- Closes the rear of a sheet guard round a chamber's magnet coils, above and beside the valve housing through which wafers enter.
- Datum: chamber axis and lower edge of the guard, in mm.
- The valve housing is 300 wide, its top is at height 192, and it runs rearward from 226 behind the axis. It is already in place, so this part comes down from above.
- The rear coil and its holders reach 225.5 behind the axis.
- Brackets on the two rear diagonals have flat faces 266 from the axis, with fixing points at heights 73 and 210.
- The front guard's side walls end 125 behind the axis, with outer faces 237 either side.
- A top rim rests at height 222. It has 3 mm inside bends along both sides, and flanges outside them.
- No load but knocks; dry indoor air, coils up to 75 °C.
- 200 are needed each year.

The valve housing passes straight through the line of this wall and is already there when the guard is fitted. The part is therefore an arch, open at the bottom, that drops over the housing. It is laser cut from 1.9 mm 5052-H32, bent and powder coated.

- **Arch:** the opening reaches up to 194 mm, 2 mm above the housing. It runs round the bends into both 45° corners, to about 156 mm from the middle, which leaves 6 mm beside the housing.
- **Band:** the 28 mm left above the opening joins the two corners and keeps the part in one piece.
- **Bends:** four of 45°. The corners lie flat on the brackets and take two M4 screws each. The short side walls, about 16 mm long, continue the front guard's sides across a 0.5 mm seam.
- **Rear wall:** its outer face is 235 mm behind the axis, so the inner face clears the coil's holders by 7.6 mm.
- **Top edge:** cut 3.5 mm lower at the sides for the rim's bends.

The model, in build123d:

```python
"""Shroud back."""

from functools import cache
from math import sqrt
from build123d import *

X = Vector(1, 0, 0)
BOTH = (-1, 1)
THIN, THICK = 1.9, 3.04  # the two sheet gauges
BODY_Z = 590
SLIT_Z = 122
HOUSING_W = 300
HOUSING_H = 130
SHROUD_X, SHROUD_Y, SHROUD_CORNER, SHROUD_Z, SHROUD_H, SHROUD_SEAM = 237, 235, 268, 585, 225, 125
WALL_SCREWS_Z = (73, 210)
CLEARANCE = {3: 3.4, 4: 4.5, 5: 5.5, 6: 6.6, 8: 9, 10: 11}
CAP_HEAD = {3: (5.5, 2.5), 4: (7, 3), 5: (8.5, 4), 6: (10, 5), 10: (16, 8)}  # across, key


def aim(at, way, x=None):
    """The place at a point whose z runs along way."""
    return Plane(at, x_dir=x, z_dir=way).location


def about(size, middle=0):
    return middle - size / 2, middle + size / 2


def rod(d, places, way, length, mode=Mode.ADD):
    with Locations(*[aim(at, way) for at in places]):
        Cylinder(d / 2, length, align=(Align.CENTER, Align.CENTER, Align.MIN), mode=mode)


def drill(d, places, way, depth):
    rod(d, places, way, depth, Mode.SUBTRACT)


def clear(thread, places, way, depth, sunk=0):
    """Clearance holes, counterbored for a cap screw if sunk."""
    drill(CLEARANCE[thread], places, way, depth)
    if sunk:
        drill(CAP_HEAD[thread][0] + 1, places, way, sunk)


def raise_sketch(sketch, span, plane=Plane.XY, mode=Mode.ADD):
    add(extrude(plane.offset(span[0]) * sketch, amount=span[1] - span[0], dir=plane.z_dir, mode=Mode.PRIVATE), mode=mode)


def block(xs, ys, zs, r=0, along="z", mode=Mode.ADD):
    """A block between limits; r rounds the edges along one axis."""
    plane, us, vs, span = {"x": (Plane.YZ, ys, zs, xs), "y": (Plane.ZX, zs, xs, ys), "z": (Plane.XY, xs, ys, zs)}[along]
    with BuildSketch() as outline:
        with Locations((sum(us) / 2, sum(vs) / 2)):
            RectangleRounded(us[1] - us[0], vs[1] - vs[0], r) if r else Rectangle(us[1] - us[0], vs[1] - vs[0])
    raise_sketch(outline.sketch, span, plane, mode)


def pocket(xs, ys, zs, r=0, along="z"):
    block(xs, ys, zs, r, along, Mode.SUBTRACT)


def folded(corners, t, span, plane=Plane.XY):
    """Sheet bent along its middle line, with an inside radius of one thickness."""
    with BuildSketch() as section:
        with BuildLine():
            FilletPolyline(*corners, radius=1.5 * t)
        trace(line_width=t)
    raise_sketch(section.sketch, span, plane)


CORNERS = [Rot(0, 0, turn) for turn in (-135, -45, 45, 135)]
WALL_H = SHROUD_H - THICK


def shroud_wall(side, seam, corners):
    """The front (side -1) or back (1) of the shroud, from seam to seam."""
    x, y, both = SHROUD_X - THIN / 2, SHROUD_Y - THIN / 2, (SHROUD_CORNER - THIN / 2) * sqrt(2)
    half = [(x, seam), (x, side * (both - x)), (both - y, side * y)]
    folded(half + [(-a, b) for a, b in half[::-1]], THIN, (0, WALL_H))
    for s in BOTH:
        pocket(about(10, s * SHROUD_X), about(2 * (both - x)), (WALL_H - 3.5, WALL_H))  # room for the rim's bends
    for corner, s in zip(corners, BOTH):
        with Locations(corner):
            pocket(about(20, SHROUD_CORNER), about(20, s * 67), (WALL_H - 3.5, WALL_H))
    with Locations(*corners):
        clear(4, [(SHROUD_CORNER, 0, z) for z in WALL_SCREWS_Z], -X, THIN)


@cache
def make_shroud_back():
    with BuildPart() as back:
        shroud_wall(1, SHROUD_SEAM + 0.5, CORNERS[2:])
        top = BODY_Z + SLIT_Z + HOUSING_H / 2 + 2 - SHROUD_Z
        pocket(about(HOUSING_W - 20), about(20, SHROUD_Y), (0, top))
        for corner, s in zip(CORNERS[2:], (1, -1)):
            with Locations(corner):
                pocket(about(20, SHROUD_CORNER), about(30, s * 62), (0, top))
    return back.part


result = make_shroud_back()
```
